The round body of a small teaching robot is closed on top by three equal pieces. Design that piece. Measure from the robot's vertical axis, with x along the piece's middle.

- Its neighbours meet it at ±60 degrees. A joiner below has M3 threads at radius 16, ±30 degrees.
- M3 post studs pass at radius 104, ±36 degrees, and clamp it to the walls.
- Wheels lie under both seams, from radius 90 to 117. They must be easy to reach from above, so that thread can be picked out.
- M3 studs of a board stack pass one piece at (42, 0) and (65.5, -29.5), and another at 59 along a seam, 8 off it. A bushed pair of leads needs a 4 mm hole at 72 along, 8 off.
- Cables rise through a 22 mm opening on the axis.
- Students add M3 hardware. Indoor use; 3,000 a year.

All three pieces must be the same, so every one gets every hole, and any piece can go in any place. It is a flat part with many openings, which suits laser cutting. I choose 1.9 mm aluminium 5052, painted: the posts hold it down near the rim, the joiner hangs under the three inner ends and ties them together, and inside the posts it carries only boards and small hardware.

The outline is a 115 mm radius sector, set back to leave 0.3 mm between neighbours. Each seam side loses half of a bay 53 mm wide that starts at radius 91, which opens the wheels from above. The outer corners are rounded to 3 mm for hands.

Joiner and post holes are 3.6 mm, which gives M3 some play where three pieces meet. A cross of four 3.2 mm slots around x = 65.5 takes the two board studs and, elsewhere, student hardware. Four 4 mm holes lie 8 mm off the seams, at 59 and 72 along, for the third stud and the leads. Twelve further 3.2 mm holes are free for M3.

CAD program (CadQuery, mm):

```python
"""Lid sector."""

from math import cos, radians, sin, sqrt
import cadquery as cq

BODY_R = 115
PLATE_T = 1.9  # floor and lid
M3_CLOSE = 3.2
M3_CLEAR = 3.4
SECTOR_HALF_ANGLE = 60
SEAM_GAP = 0.3
CENTRE_HOLE_D = 22
CENTRE_SCREW_R = 16
CENTRE_SCREW_ANGLE = 30
POST_R = 104
POST_ANGLE = 24  # each side of an axle
TAB_ANGLE = SECTOR_HALF_ANGLE - POST_ANGLE  # the same posts, from a wall's middle
SLOT_L, SLOT_W = 24.5, 3.2
SLOT_OFFSET = 19.5
RIM_ROW_X = 101.5
CROSS_X = 65.5
LID_HOLES = ((43.5, 21.8), (88.5, 21.8), (RIM_ROW_X, 21.8))
LID_SEAM_HOLES = ((46, 15.2), (69.5, 15.2))
MOUNT_X, MOUNT_Y = (59, 72), 8
MOUNT_HOLE_D = 4
NOTCH_R, TIP_R = 2, 3
LID_NOTCH_X = 91
LID_NOTCH_W = 53


def turned(point, angle):
    """A point of the plan, turned about the middle."""
    c, s = cos(radians(angle)), sin(radians(angle))
    return (point[0] * c - point[1] * s, point[0] * s + point[1] * c)


def both_sides(points):
    return [(x, side * y) for x, y in points for side in (1, -1)]


def by_seams(points):
    """Places given along and off a seam, at both seams of a sector."""
    return both_sides([turned((along, -off), SECTOR_HALF_ANGLE) for along, off in points])


CENTRE_SCREWS = both_sides([turned((CENTRE_SCREW_R, 0), CENTRE_SCREW_ANGLE)])
POST_HOLES = both_sides([turned((POST_R, 0), POST_ANGLE)])
TAB_HOLES = both_sides([turned((POST_R, 0), TAB_ANGLE)])


def seam_ends(radius):
    """Where a circle about the middle meets the two seam edges."""
    off = SEAM_GAP / 2
    return by_seams([(sqrt(radius**2 - off**2), off)])


def sector():
    """A third of the round plate, with the seam gap and the centre hole."""
    hole_r = CENTRE_HOLE_D / 2
    inner_top, inner_bottom = seam_ends(hole_r)
    outer_top, outer_bottom = seam_ends(BODY_R)
    return (
        cq.Workplane("XY")
        .moveTo(*inner_bottom)
        .lineTo(*outer_bottom)
        .threePointArc((BODY_R, 0), outer_top)
        .lineTo(*inner_top)
        .threePointArc((hole_r, 0), inner_bottom)
        .close()
        .extrude(PLATE_T)
    )


def bay(depth_x, width, angle):
    """The notch for one wheel."""
    return (
        cq.Workplane("XY")
        .box(BODY_R, width, PLATE_T, centered=(False, True, False))
        .edges("|Z")
        .fillet(NOTCH_R)
        .translate((depth_x, 0, 0))
        .rotate((0, 0, 0), (0, 0, 1), angle)
    )


def slot_cross():
    return (
        cq.Workplane("XY", origin=(CROSS_X, 0, 0))
        .polarArray(SLOT_OFFSET, 0, 360, 4)
        .slot2D(SLOT_L, SLOT_W)
        .extrude(PLATE_T)
    )


lid = (
    sector()
    .cut(bay(LID_NOTCH_X, LID_NOTCH_W, SECTOR_HALF_ANGLE))
    .cut(bay(LID_NOTCH_X, LID_NOTCH_W, -SECTOR_HALF_ANGLE))
    .edges(">Y or <Y")  # the notches' corners at the rim
    .fillet(TIP_R)
    .cut(slot_cross())
    .pushPoints(both_sides(LID_HOLES) + by_seams(LID_SEAM_HOLES) + POST_HOLES)
    .circle(M3_CLOSE / 2)
    .cutBlind(PLATE_T)
    .pushPoints(CENTRE_SCREWS + TAB_HOLES)
    .circle(M3_CLEAR / 2 + 0.1)
    .cutBlind(PLATE_T)
    .pushPoints(by_seams([(x, MOUNT_Y) for x in MOUNT_X]))
    .circle(MOUNT_HOLE_D / 2)
    .cutBlind(PLATE_T)
)

result = lid
```
